Seal for the connector box at the foot of a floor-mounted robot. It lies between the box's machined iron face and a flat 5 mm steel plate. Box and plate measure 370 x 190 mm with 14 mm corners; a 1 mm bevel round the box's rim leaves 368 x 188 of flat face. Its mouth, in the middle, is 326 x 146 with 10 mm corners. Eight M6 screws pass through, at x = ±58 and ±174, y = ±84 from the centre.

The box has to keep out dust and splashed water to IP54, in a hall that is washed down. The plate comes off now and then for service. 200 a year.

The box's wall is only 22 mm wide, 21 of it flat, and the screws run down its middle, so I fill it completely: same outline, same mouth. Beside each 6.6 mm hole 7.7 mm of rubber is left towards the straight outer edges, and 6.5 towards the rounded corners. The bevel takes 1 mm of that. The 5.5 mm that stay pressed at the least are enough to seal round the screw as well.

EPDM stands water and weather, and no oil is expected here. The sheet is 2 mm thick and is pressed to 1.6. It must be ordered as soft closed-cell EPDM, which gives that much under 0.1 MPa or less. Solid rubber asks for at least 0.8 MPa, or 17 N on each mm of the land's length. Between the corner screws on the short sides, 168 mm apart, that would bow the plate by 0.2 to 0.8 mm, and the squeeze is only 0.4. With the soft sheet the bow stays near 0.1 at the most. The screws are turned in evenly, only until the plate stands 1.6 mm off the face, and thread lock keeps them there. A fifth of its height takes up small waves in plate and face. Closed-cell rubber that was pressed for long doesn't spring back fully, so a new gasket goes in whenever the plate has been off.

A flat shape at this number needs no mould. It is laser-cut from sheet, all openings in one pass.

CAD program (build123d, mm):

```python
"""Connector gasket."""

import math
from typing import NamedTuple
from build123d import *

CLEARANCE = {3: 3.4, 4: 4.5, 5: 5.5, 6: 6.6, 8: 9, 10: 11, 12: 13.5, 16: 17.5}


def grid(u, v):
    return [(u, v), (-u, v), (-u, -v), (u, -v)]


class Round(NamedTuple):
    """A circle that an anticlockwise outline wraps."""
    u: float
    v: float
    r: float


class Cham(NamedTuple):
    """A chamfered corner."""
    u: float
    v: float
    size: float = 0.5


def outline(*stations):
    """A sketch through corners (u, v), (u, v, fillet) or Cham, and round Round circles."""
    radii = [s.r if isinstance(s, Round) else 0 for s in stations]
    runs = []
    for k, station in enumerate(stations):
        after = (k + 1) % len(stations)
        a, b = Vector(station[:2]), Vector(stations[after][:2])
        heading = math.atan2((b - a).Y, (b - a).X) + math.asin((radii[k] - radii[after]) / (b - a).length)
        out = Vector(math.sin(heading), -math.cos(heading))
        runs.append((a + out * radii[k], b + out * radii[after]))
    with BuildSketch() as sketch:
        with BuildLine():
            for k, (start, end) in enumerate(runs):
                Line(start, end)
                if radii[k]:
                    TangentArc(runs[k - 1][1], start, tangent=runs[k - 1][1] - runs[k - 1][0])
        make_face()
        corners = [s for s in stations if not isinstance(s, Round) and len(s) > 2 and s[2]]
        for corner in sorted(corners, key=lambda s: s[2]):
            finish = chamfer if isinstance(corner, Cham) else fillet
            finish(sketch.vertices().sort_by_distance(Vector(corner[:2]))[0], corner[2])
    return sketch.sketch


def rectangle(w, h, r=0, u=0, v=0):
    return outline(*[(u + du, v + dv, r) for du, dv in grid(w / 2, h / 2)])


REAR_BOX = (370, 190)
REAR_CORNER = 14
BOX_WALL = 22
REAR_SCREWS = grid(174, 84) + grid(58, 84)
GASKET_THICK = 2


def box_mouth(size):
    return [rectangle(size[0] - 2 * BOX_WALL, size[1] - 2 * BOX_WALL, 10)]


size = REAR_BOX
corner = REAR_CORNER
screws = REAR_SCREWS
thick = GASKET_THICK
windows = box_mouth(REAR_BOX)
holes = ()

with BuildPart() as plate:
    with BuildSketch():
        RectangleRounded(*size, corner)
        for window in windows:
            add(window, mode=Mode.SUBTRACT)
        for d, points in [(CLEARANCE[6], screws), *holes]:
            with Locations(*points):
                Circle(d / 2, mode=Mode.SUBTRACT)
    extrude(amount=thick)

result = plate.part
```
